Air entering a small actuator must pass freely, while air leaving must be metered round a needle, and this sliding seat makes the difference. It moves in a 10 mm bore between a shoulder (9 mm opening, the datum) and a 0.8 mm round wire ring centred 3.65 beyond it, sealed by an 8 x 1 O-ring. The needle enters from the shoulder side, is 1 mm in diameter at the shoulder when shut, tapers by 0.16 mm per mm and ends up to 1.05 past the shoulder; incoming air at up to 6.9 bar should push the seat clear of it, and 1,200 seats are needed a year.

Everything depends on a round orifice that is true to the outside. I turn rim, seal groove and orifice in one chucking, in brass C360, which leaves a clean edge and needs no coating.

The orifice is 1 mm with a land 0.9 long. Behind it the hole opens to 3 mm, so the restriction stays short. Outgoing air presses the flat face on the shoulder, and the needle sets the gap. Incoming air pushes the seat inward and uses the whole hole, which also blows dirt off the edge.

At 2.5 mm long, with a 0.4 mm chamfer that meets the wire ring, the seat lifts 1.0 mm. That frees it from the needle at working settings.

The 9.94 mm rim slides in the bore. An 8.25 mm groove squeezes the O-ring by only (1 − 0.875) / 1 = 12.5%, to keep friction low on a part that air alone must move.

The model, in build123d:

```python
"""Check seat."""

from math import radians, tan
from build123d import *

DRILL_POINT = 118
SEAT_D = 1
SEAT_LAND = 0.9
CHECK_D = 9.94
CHECK_L = 2.5
CHECK_EDGE = 0.4
CHECK_RELIEF_D = 3
CHECK_GROOVE = (0.5, 1.3, 8.25)  # from the face, width, diameter


def point_length(d):
    """Length of a twist drill's point."""
    return d / 2 / tan(radians(DRILL_POINT / 2))


def half_section(*corners):
    """Half of a round piece's section, from (diameter, z) corners."""
    with BuildSketch(Plane.XZ) as section:
        Polygon(*[(d / 2, z) for d, z in corners], align=None)
    return section.sketch


groove_z, groove_w, groove_d = CHECK_GROOVE
with BuildPart() as seat:
    revolve(half_section(
        (SEAT_D, 0), (CHECK_D, 0), (CHECK_D, groove_z), (groove_d, groove_z), (groove_d, groove_z + groove_w),
        (CHECK_D, groove_z + groove_w), (CHECK_D, CHECK_L - CHECK_EDGE), (CHECK_D - 2 * CHECK_EDGE, CHECK_L),
        (CHECK_RELIEF_D, CHECK_L), (CHECK_RELIEF_D, SEAT_LAND + point_length(CHECK_RELIEF_D - SEAT_D)), (SEAT_D, SEAT_LAND)), Axis.Z)

result = seat.part
```
